Where the drive shaft leaves our pump, a carrier has to hold the shaft seal and keep the front bearing in place. One per pump, 1,200 a year.

Measure forward from the bearing's front face, on the shaft axis:

- Bearing: outer ring 110 mm outside; only its rim beyond 100 mm diameter may be touched.
- Housing: 120 mm bore, open at 20 mm. It ends at 0 mm on a shoulder, where the bearing's 110 mm seat begins. A circlip 120 x 4 sits with its rear face at 12 mm; its lugs reach in to 102 mm diameter. Behind it a cone, 3 mm long, leads back into the bore.
- Shaft: seal track 55 mm in diameter, from 6.5 to 16 mm. A circlip, 71 mm over its lugs, turns with the shaft between 0 and 2 mm.
- Seal: 55 x 72 x 7, pressed in.

The case holds mineral oil at up to 4 bar. That pressure pushes carrier, bearing and shaft forward together. The seal must be replaceable from the front.

Case pressure acts on the whole 120 mm bore: 0.4 × 11,310 mm² = 4.5 kN. The carrier passes this to the circlip through a flat shoulder, so it needs no screws or threads. Every face is round, and the part is turned from ductile iron bar.

Its body is 12 mm long and fills the space between bearing and circlip. A 95 mm boss reaches 6 mm further forward, through the circlip. This lets the seal sit partly inside the circlip's own length, and the closed circlip still passes over the boss.

The seal goes in from behind against a 3 mm wall, so oil pressure pushes it onto its seat. A sharp edge at the mouth of the 72 mm seat could cut or tilt the seal as it is pressed in, so the mouth has a chamfer 1 mm long at 17° to the axis, which opens it to 72.6 mm. The seat is 3 mm longer than the seal, so the chamfer ends 2 mm short of it. At the back, a 100 mm recess clears the turning shaft circlip and leaves a rim that touches the bearing on its outer ring only. Beyond 110 mm the rim meets the housing's shoulder, which is flush with the bearing.

The outside has 0.05 mm of play in the bore. Its O-ring groove starts 4 mm behind the shoulder, past the cone that leads the ring in.

CAD program (OpenSCAD, mm):

```openscad
// Seal carrier. z runs rearward along the shaft axis; its zero lies 11 mm forward of the bearing's front face.

$fn = 180;

EDGE = 0.5;  // plain chamfers
LEAD_IN = 1.5;  // length of the chamfer where the carrier enters its bore
GROOVE_W = 4;
GROOVE_DEPTH = 2.35;
FRONT_BEARING_D = 110;  // NUP 212
FRONT_BEARING_X = 11;
LIP_SEAL_BORE = 55;  // with a short lip for case pressure
LIP_SEAL_D = 72;
LIP_SEAL_X = -4;
SEAL_LEAD_L = 1;  // chamfer that leads the seal into its seat, 17 degrees to the axis
SEAL_LEAD_H = 0.3;
SHAFT_CLIP_X = 9;  // DIN 471 60 x 2
CARRIER_CLIP_W = 4;  // DIN 472 120 x 4
CARRIER_CLIP_X = -5;
CARRIER_D = 120;
CARRIER_BOSS_D = 95;
CARRIER_FRONT = -7;

CARRIER_X = CARRIER_CLIP_X + CARRIER_CLIP_W;
ABUTMENT_D = FRONT_BEARING_D - 10;

// Half section of a ring or a groove.
module band(bore, d, start, end) {
    translate([bore / 2, start])
        square([(d - bore) / 2, end - start]);
}

module ring_groove(d, start) {
    band(d - 2 * GROOVE_DEPTH, d + 1, start, start + GROOVE_W);
}

CARRIER_R = (CARRIER_D - 0.05) / 2;

// From the front to the bearing
CARRIER_OUTSIDE = [
    [CARRIER_BOSS_D / 2 - EDGE, CARRIER_FRONT],
    [CARRIER_BOSS_D / 2, CARRIER_FRONT + EDGE],
    [CARRIER_BOSS_D / 2, CARRIER_X],
    [CARRIER_R, CARRIER_X],
    [CARRIER_R, FRONT_BEARING_X - LEAD_IN],
    [CARRIER_R - EDGE, FRONT_BEARING_X]
];

// From the bearing back to the front
CARRIER_INSIDE = [
    [ABUTMENT_D / 2, FRONT_BEARING_X],
    [ABUTMENT_D / 2, SHAFT_CLIP_X - 1],
    [LIP_SEAL_D / 2 + SEAL_LEAD_H, SHAFT_CLIP_X - 3],
    [LIP_SEAL_D / 2, SHAFT_CLIP_X - 3 - SEAL_LEAD_L],
    [LIP_SEAL_D / 2, LIP_SEAL_X],
    [LIP_SEAL_BORE / 2 + 2, LIP_SEAL_X],
    [LIP_SEAL_BORE / 2 + 2, CARRIER_FRONT + 2],
    [LIP_SEAL_BORE / 2 + 4, CARRIER_FRONT]
];

module carrier() {
    rotate_extrude()
        difference() {
            polygon(concat(CARRIER_OUTSIDE, CARRIER_INSIDE));
            ring_groove(CARRIER_D, CARRIER_X + 4);
        }
}

carrier();
```
